This part hangs a 203 kg gripper, load included, from a robot's rotary joint. Datum is the joint's flat underside and its axis.

The joint has a centring spigot 99.94 mm across, 6 deep. On a 160 mm circle a 12 mm dowel lies straight ahead and stands out about 15 mm. On the same circle, at 30°, 150°, 180°, 210° and 330° from it, holes take M12 screws from below. Two aluminium beams run fore and aft, with inner faces 130 mm either side. They are drilled crosswise for M8 screws 13 mm below the datum, at 100 and 45 behind the axis and 75 ahead.

A clamp cylinder stands below. Its head, 78 × 158 mm and centred 7 mm ahead, rises to 7 mm below the datum. It gets pushed fore and aft with up to 990 N and needs support there. Mass counts. 400 a year.

Everything meets in one plate, so I take 6061-T6 flat bar, 25 mm thick and wider than 260 mm, and saw off 250 mm. Both edges are milled to 260 mm, which fills the space between the beams; as extruded, a bar this wide can be over 1 mm out. Six M8 threads in its edges, 22 deep, take the beams' screws near mid-thickness.

The top has a 100 mm seat, 8 deep, for the spigot, and a reamed 12 mm hole for the dowel. From below a pocket of 78.2 × 160 mm, 18.5 deep, takes the cylinder's head. It leaves 0.1 mm fore and aft, so the plate supports the head against the push. Seat and pocket together are deeper than the plate and open into each other. Elsewhere over the pocket 6.5 mm remain.

The five M12 screws pass fore and aft of the pocket. Their heads sink 12 mm, flush with the underside.

The part in FreeCAD (millimetres):

```python
"""Adapter, with X forward and Z up. Its underside is z = 0, so the joint's underside, the datum, lies at z = 25.

BEAM_Z, SLOTS_Z, ADAPTER_Z and the height in CLAMP_AT count from the robot's flange, 22 above the datum.
"""

import math
import FreeCAD as App
import Part
from FreeCAD import Vector

Y, Z = Vector(0, 1, 0), Vector(0, 0, 1)


def polar(radius, angle):
    return radius * math.cos(math.radians(angle)), radius * math.sin(math.radians(angle))


def ring(radius, count):
    return [polar(radius, 360 * k / count) for k in range(count)]


LEAD_IN = 0.8
PITCH = {3: 0.5, 4: 0.7, 5: 0.8, 6: 1, 8: 1.25, 10: 1.5, 12: 1.75, 16: 2, 20: 2.5, 24: 3}
CLEAR = {3: 3.4, 4: 4.5, 5: 5.5, 6: 6.6, 8: 9, 10: 11, 12: 13.5, 16: 17.5, 20: 22, 24: 26}
POINT = 140  # of the carbide drills
(TOOL_DOWEL, *FLANGE_HOLES), TOOL_BORE = ring(80, 12), 100  # ISO 9409-1-160-11-M12
TOOL_SCREWS = [(x, y) for x, y in FLANGE_HOLES if abs(x) > TOOL_BORE / 2]  # the five that lie clear of the clamp cylinder
SWIVEL_H, ADAPTER_T, ADAPTER_X, ADAPTER_SCREWS = 22, 25, 125, (-100, -45, 75)
BEAM_W = 150
BEAM_Z = -55
BEAM = (40, 80)
BEAM_IN = BEAM_W - BEAM[0] / 2
SLOTS_Z = (BEAM_Z + 20, BEAM_Z - 20)
BEARER_X = (-52, -32)
CLAMP_BODY = (78, 158, 145)
CLAMP_AT = Vector(BEARER_X[1] + CLAMP_BODY[0] / 2, 0, -174)  # the block's lower face; its head stands in a pocket of the adapter, which takes the load's drag


def hole(at, way, d, depth):
    return Part.makeCylinder(d / 2, depth, at, -way)


def drilled(at, way, d, depth, pilot_d, pilot_depth):
    """A tapped or reamed bore, with the end of its drilled hole below it."""
    bore = hole(at, way, d, depth)
    pilot = hole(at - way * depth, way, pilot_d, pilot_depth - depth)
    tip = Part.makeCone(pilot_d / 2, 0, pilot_d / 2 / math.tan(math.radians(POINT / 2)), at - way * pilot_depth, -way)
    return bore.multiFuse([pilot, tip])


def tapped(at, way, d, depth):
    pitch = PITCH[d]
    return drilled(at, way, d, depth, round(d - pitch + 0.01, 1), depth + 3 * pitch)


def reamed(at, way, d, depth):
    return drilled(at, way, d, depth, d - 0.2, depth + 2)


def seat(at, way, d, depth):
    """A fitting bore with a lead-in."""
    lead_in = Part.makeCone(d / 2 + LEAD_IN, d / 2, LEAD_IN, at, -way)
    return hole(at, way, d, depth).fuse(lead_in)


def pocket(x, y, sizes, depth, tool):
    """A pocket in the underside, with the tool's radius in its corners."""
    w, h = sizes
    box = Part.makeBox(w, h, depth, Vector(x - w / 2, y - h / 2, 0))
    return box.makeFillet(tool / 2, [e for e in box.Edges if e.BoundBox.ZLength > depth / 2])


ADAPTER_Z, ADAPTER_SINK = -SWIVEL_H - ADAPTER_T, 12
ADAPTER_CUTS = [seat(Vector(0, 0, ADAPTER_T), Z, TOOL_BORE, 8),
                *[hole(Vector(x, y, ADAPTER_T), Z, CLEAR[12], ADAPTER_T) for x, y in TOOL_SCREWS],
                reamed(Vector(*TOOL_DOWEL, ADAPTER_T), Z, 12, 16)]
CLAMP_POCKET = pocket(CLAMP_AT.x, 0, (CLAMP_BODY[0] + 0.2, CLAMP_BODY[1] + 2), CLAMP_AT.z + CLAMP_BODY[2] + 0.5 - ADAPTER_Z, 12)
ADAPTER_SINKS = [hole(Vector(x, y, 0), -Z, 20, ADAPTER_SINK) for x, y in TOOL_SCREWS]
ADAPTER_EDGE = [tapped(Vector(x, s * BEAM_IN, SLOTS_Z[0] - ADAPTER_Z), Y * s, 8, 22) for x in ADAPTER_SCREWS for s in (1, -1)]
blank = Part.makeBox(2 * ADAPTER_X, 2 * BEAM_IN, ADAPTER_T, Vector(-ADAPTER_X, -BEAM_IN, 0))
cuts = [*ADAPTER_CUTS, CLAMP_POCKET, *ADAPTER_SINKS, *ADAPTER_EDGE]

result = blank.cut(cuts).removeSplitter()
Part.show(result)
```
